- A reusable cold pack that lies under the turning food tray of a cat feeder. Two are used, one in each half of a round shell.
- Datum: the tray's axis, and the level top of the shell's ribs as z = 0. This pack has the half where x is positive.
- The ribs are level from radius 61.7 mm, where a wall stands, to 135.6 mm, where their ends rise and stop the pack.
- Between the ribs the shell's floor curves up. It passes their level at a radius of about 131 mm and is about 1.7 mm above it at 135 mm.
- Two round sockets at (74, ±74) stand 6.2 mm above the ribs, 13.4 mm across at rib height and 12.3 mm on top.
- Bowls sweep past at z = 21.4 mm, and up to 1 mm lower when the tray rocks.
- Contents: 215 g of freezer gel, filled in after forming, which swells by about a tenth.
- An HDPE plug, 9.4 mm across with a 12 mm head, is welded into the filling hole.
- From −18 °C to room temperature, with knocks while frozen. Lifted out by a finger; shows its instructions on top.
- 60,000 a year.

A closed vessel that is knocked about at −18 °C points to HDPE, and blow moulding makes it in one piece. Two injected halves would put a long weld round swelling gel.

The plan is half a ring, 70 to 135 mm in radius, starting 15 mm from the midline. At 19 mm thick it leaves 1.4 mm under a rocked bowl. With 1.3 mm walls there is 16.4 mm of height inside over about 170 cm², so the gel has room to swell. Corners of 14 mm and edges of 6 mm keep the blown wall from thinning there. The lower outer edge also needs its 6 mm to clear the shell's rising floor, which it does by just under 0.5 mm.

Two dimples underneath, 7.2 mm deep, drop over the sockets with 1 mm to spare and keep the pack from sliding round. Their 15° sides release from the mould. A notch in the outer edge takes a finger, and a panel sunk by 0.6 mm protects the instructions. A 12 mm neck on the flat end serves for blowing and then for filling, and its rim takes the plug's weld.

The model, in FreeCAD:

```python
"""Ice box."""

import FreeCAD as App
import Part
from FreeCAD import Vector
from math import cos, radians, sqrt, tan

FOOT_PITCH = 148
FEET = [(x * FOOT_PITCH / 2, y * FOOT_PITCH / 2) for y in (-1, 1) for x in (-1, 1)]
ICE_T = 19
ICE_R = (70, 135)
ICE_END = 15
ICE_WALL = 1.3
ICE_EDGE = 6
ICE_NECK_Y, ICE_NECK_D, ICE_NECK_L, DIMPLE_DRAFT = 102, 12, 7, 15
PANEL_R, PANEL_HALF, PANEL_DEPTH, PANEL_DRAFT = (85, 117), 44, 0.6, 55


def slope(length, angle):
    return abs(length) * tan(radians(angle))


def flipped(p):
    return Vector(p.x, -p.y, p.z)


def segment(a, b, centre):
    """The short arc from a to b about centre, or a line if there is no centre."""
    if centre is None:
        return Part.LineSegment(a, b).toShape()
    way = (a - centre) + (b - centre)
    middle = centre + way * ((a - centre).Length / way.Length)
    return Part.Arc(a, middle, b).toShape()


def outline(half, centres, last):
    """A closed wire from the points and arc centres of its +y half; last is the centre of the closing arc."""
    points = half + [flipped(p) for p in reversed(half)]
    mirrored = [None if c is None else flipped(c) for c in reversed(centres)]
    about = centres + [Vector(0, 0, 0)] + mirrored + [last]
    return Part.Wire([segment(a, b, c) for a, b, c in zip(points, points[1:] + points[:1], about)])


def ice_plan(inset):
    corner, notch_r, notch_corner = 14, 16, 12
    notch = Vector(ICE_R[1] + 9, 0, 0)  # finger notch
    x = ICE_END + corner
    r_out, r_in = ICE_R[1] - corner, ICE_R[0] + corner
    outer = Vector(x, sqrt(r_out**2 - x**2), 0)
    inner = Vector(x, sqrt(r_in**2 - x**2), 0)
    r_lip, reach = ICE_R[1] - notch_corner, notch_r + notch_corner
    x = (r_lip**2 - reach**2 + notch.x**2) / (2 * notch.x)
    lip = Vector(x, sqrt(r_lip**2 - x**2), 0)
    half = [
        notch + (lip - notch) * ((notch_r + inset) / reach),
        lip * ((ICE_R[1] - inset) / r_lip),
        outer * ((ICE_R[1] - inset) / r_out),
        Vector(ICE_END + inset, outer.y, 0),
        Vector(ICE_END + inset, inner.y, 0),
        inner * ((ICE_R[0] + inset) / r_in),
    ]
    return outline(half, [lip, Vector(0, 0, 0), outer, None, inner], notch)


def panel_plan(grow):
    corner = 4
    y = PANEL_HALF - corner
    r_out, r_in = PANEL_R[1] - corner, PANEL_R[0] + corner
    outer = Vector(sqrt(r_out**2 - y**2), y, 0)
    inner = Vector(sqrt(r_in**2 - y**2), y, 0)
    half = [
        outer * ((PANEL_R[1] + grow) / r_out),
        Vector(outer.x, PANEL_HALF + grow, 0),
        Vector(inner.x, PANEL_HALF + grow, 0),
        inner * ((PANEL_R[0] - grow) / r_in),
    ]
    return outline(half, [outer, None, inner], Vector(0, 0, 0))


def ice_body(inset=0):
    """The ice box about its middle plane, less inset all round."""
    half, dimples = ICE_T / 2, [(x, y) for x, y in FEET if x > 0]
    level = half - inset
    top = ice_plan(inset + slope(level, 2))
    box = Part.makeLoft([top.translated(Vector(0, 0, -level)), ice_plan(inset), top.translated(Vector(0, 0, level))], True, True)
    box = box.makeFillet(ICE_EDGE - inset, [e for e in box.Edges if abs(e.CenterOfMass.z) > level - 0.01])

    for way, d, depth in ((1, 17, 3), (-1, 19, 7.2)):  # dimples; the lower ones sit over the foot sockets
        r = d / 2 + inset / cos(radians(DIMPLE_DRAFT)) - slope(inset, DIMPLE_DRAFT)
        for x, y in dimples:
            box = box.cut(Part.makeCone(r, r - slope(depth, DIMPLE_DRAFT), depth, Vector(x, y, way * level), Vector(0, 0, -way)))
    # only the dimples have closed edges, with a single vertex
    floors = [e for e in box.Edges if len(e.Vertexes) == 1 and abs(e.CenterOfMass.z) < level - 1]
    box = box.makeFillet(1.2 + inset, floors)
    rims = [e for e in box.Edges if len(e.Vertexes) == 1 and abs(e.CenterOfMass.z) > level - 0.01]
    box = box.makeFillet(2.4 - inset, rims)

    # sunk panel for the instructions
    grow = slope(inset, (90 - PANEL_DRAFT) / 2)
    panel = Part.makeLoft([
        panel_plan(grow - slope(PANEL_DEPTH, PANEL_DRAFT)).translated(Vector(0, 0, level - PANEL_DEPTH)),
        panel_plan(grow).translated(Vector(0, 0, level)),
    ], True, True)
    box = box.cut(panel)

    neck = Part.makeCylinder(ICE_NECK_D / 2 - inset, ICE_NECK_L + 6, Vector(ICE_END - ICE_NECK_L, ICE_NECK_Y, 0), Vector(1, 0, 0))
    return box.fuse(neck)


box = ice_body().cut(ice_body(ICE_WALL))

result = box
Part.show(result)
```
